- Holds a small tilting camera under the nose of a quadcopter.
- Datum: middle of the tilt axis; x along it, y rearward, z up; mm.
- Camera housing: 19 wide, with barrels out to x ±12.2. It closes in two halves round its pivots, through 3.2 bores, and turns from level to 90° down. Its back sweeps a radius of 6.45; looking down, its flat side stands at y 6.5 and needs a stop.
- A 3 x 1 O-ring at each barrel's outer end gives friction.
- Body: front wall at y 8, chin above at z 8.8, a cove of radius 0.5 between the two, underside at z 1.3 behind the wall. Two 1.4 mm screws go up at (±3.2, 11.7).
- Belly cover behind: a notch up to 12.5 wide, down to z −4.7, needs covering.
- Camera lead: 1 across, runs rearward through the middle.
- A finger pushes the camera with 10 N.
- 200,000 a year.

Because the housing closes round its pivots, the pins can be solid with the bracket and nothing has to be sprung in. ABS is moulded in one piece, with the mould parted through the tilt axis, so pins and discs need no slides.

The 3 mm pins point inward from 9.6 mm discs, which also shut in the O-rings. A 10 N push up or rearward gives 5 N a pin, on a short arm. A sideways push puts all 10 N on one disc, 6.55 mm from the plate: 66 N mm. In a cheek 1.1 mm thick and 6.4 mm high that would be about 51 MPa, where ABS yields at about 40. So the cheeks are 1.8 mm thick, which brings this down to about 19 MPa. They stand out past the discs and run into the knobs, since a slit between the two would need a thin blade of steel in the mould. Cheeks join the discs to a plate 1.4 mm thick against the body's front wall.

The plate's face lies at y 6.55. That clears the round back by 0.1 mm at every tilt and stops the flat side when the camera looks down. A tongue 13 mm wide runs down to z −6 and covers the belly's notch; a slot in it passes the lead.

A 2 mm tab behind the wall takes both screws, heads sunk 0.9 mm. The knobs outside the discs have no mechanical task. Solid, they would be 6.6 mm thick beside walls of 1.4 to 1.8 mm, so they would sink or hold voids, and slow every shot. So the mould's lower half cores each from below between x 13.7 and 15.7, 4.2 mm wide with a round roof, which leaves 1.2 mm at its end and over its top.

The part in CadQuery (millimetres):

```python
"""Camera bracket. Drawn about the tilt axis."""

import math
import cadquery as cq

WALL = 1.0
DRAFT = 0.7
SLOPE = math.tan(math.radians(DRAFT))
COVE = 0.5
SCREW_CLEAR = 1.6
SCREW_HEAD = 2.9
LOW_SEAM = 19.5
CHIN_Z = 27
BODY_Y = -43.2
BRACKET_SCREW = (3.2, -39.5)
BRACKET_TAB = 2
BRACKET_SEAT = 1.1
CAMERA_Y = -51.2
CAMERA_Z = 18.2
CAMERA_W = 19
CAMERA_H = 13
BARREL_X = 12.2
DISC_D = 9.6
DISC_X = 13.7
KNOB_D = 6.6
KNOB_X = 16.9
PIVOT_D = 3
BRACKET_X = 16
CHEEK_T = 1.8
KNOB_WALL = 1.2


def prism(x0, x1, y0, y1, wide_z, narrow_z):
    """A rectangle carried from wide_z to narrow_z, with draft."""
    body = (
        cq.Workplane("XY")
        .moveTo((x0 + x1) / 2, (y0 + y1) / 2)
        .rect(x1 - x0, y1 - y0)
        .extrude(abs(narrow_z - wide_z), taper=DRAFT)
    )
    if narrow_z < wide_z:
        body = body.mirror("XY")
    return body.translate((0, 0, wide_z))


BRACKET_FACE = CAMERA_H / 2 + 0.05

back, shelf, top = BODY_Y - CAMERA_Y - 0.05, LOW_SEAM - CAMERA_Z, CHIN_Z - CAMERA_Z - 0.1
x0 = BARREL_X + 0.1
side = (
    cq.Workplane("XZ")
    .polyline([(x, -r) for x, r in [
        (CAMERA_W / 2 - WALL, 0),
        (KNOB_X, 0),
        (KNOB_X - 0.1, KNOB_D / 2 - 0.3),
        (KNOB_X - 0.4, KNOB_D / 2),
        (DISC_X, KNOB_D / 2),
        (DISC_X - 0.1, DISC_D / 2),
        (x0 + 0.1, DISC_D / 2),
        (x0, PIVOT_D / 2),
        (CAMERA_W / 2 - WALL + 0.35, PIVOT_D / 2),
        (CAMERA_W / 2 - WALL + 0.05, PIVOT_D / 2 - 0.3),
    ]])
    .close()
    .revolve(360, (0, 0, 0), (1, 0, 0))
)
plate, tongue = (-BRACKET_X, BRACKET_X, BRACKET_FACE, back), (-6.5, 6.5, BRACKET_FACE, back)
cheek = (x0 + 0.15, x0 + 0.15 + CHEEK_T, 1.8, back - 0.3)  # runs into the knob, so that no thin slit parts them

# what is cored from a knob: round above the tilt axis, open below, with draft
radius, deep = KNOB_D / 2 - KNOB_WALL, KNOB_D / 2 + 1
foot = radius + SLOPE * deep
lean = SLOPE * KNOB_D
core = (
    cq.Workplane("YZ", origin=(DISC_X - 1, 0, 0))
    .moveTo(radius, 0)
    .threePointArc((0, radius), (-radius, 0))
    .lineTo(-foot, -deep)
    .lineTo(foot, -deep)
    .close()
    .extrude(KNOB_X - DISC_X + 1)
    .intersect(prism(DISC_X - lean, KNOB_X - KNOB_WALL + lean, -KNOB_D, KNOB_D, -KNOB_D, KNOB_D))
)
side = side.union(prism(*cheek, 0, 4.4)).union(prism(*cheek, 0, -2)).cut(core)

# the plate, its top back edge bevelled
bevel = (
    cq.Workplane("YZ")
    .polyline([(back - COVE - 1, top + 1), (back - COVE + 1, top - 1), (back - COVE + 1, top + 1)])
    .close()
    .extrude(BRACKET_X + 1, both=True)
)
part = (
    prism(*plate, 0, top)
    .cut(bevel)
    .union(prism(*plate, 0, -2))
    .union(prism(*tongue, 0, -6))
    .union(side)
    .union(side.mirror("YZ"))
)

# tab for two screws, and the notch for the lead
x, y = BRACKET_SCREW[0], BRACKET_SCREW[1] - CAMERA_Y
tab = cq.Workplane("XY", origin=(-x - 2.6, back - 0.5, shelf - BRACKET_TAB)).box(
    2 * (x + 2.6), y + 2.6 - (back - 0.5), BRACKET_TAB, centered=False
)
underside = cq.Workplane(cq.Plane((0, y, shelf - BRACKET_TAB), (1, 0, 0), (0, 0, -1)))
part = (
    part.union(tab)
    .copyWorkplane(underside)
    .pushPoints([(x, 0), (-x, 0)])
    .cboreHole(SCREW_CLEAR, SCREW_HEAD, BRACKET_TAB - BRACKET_SEAT, BRACKET_TAB)
    .cut(prism(-1.3, 1.3, 0, 20, -7, -0.8))
)

result = part
```
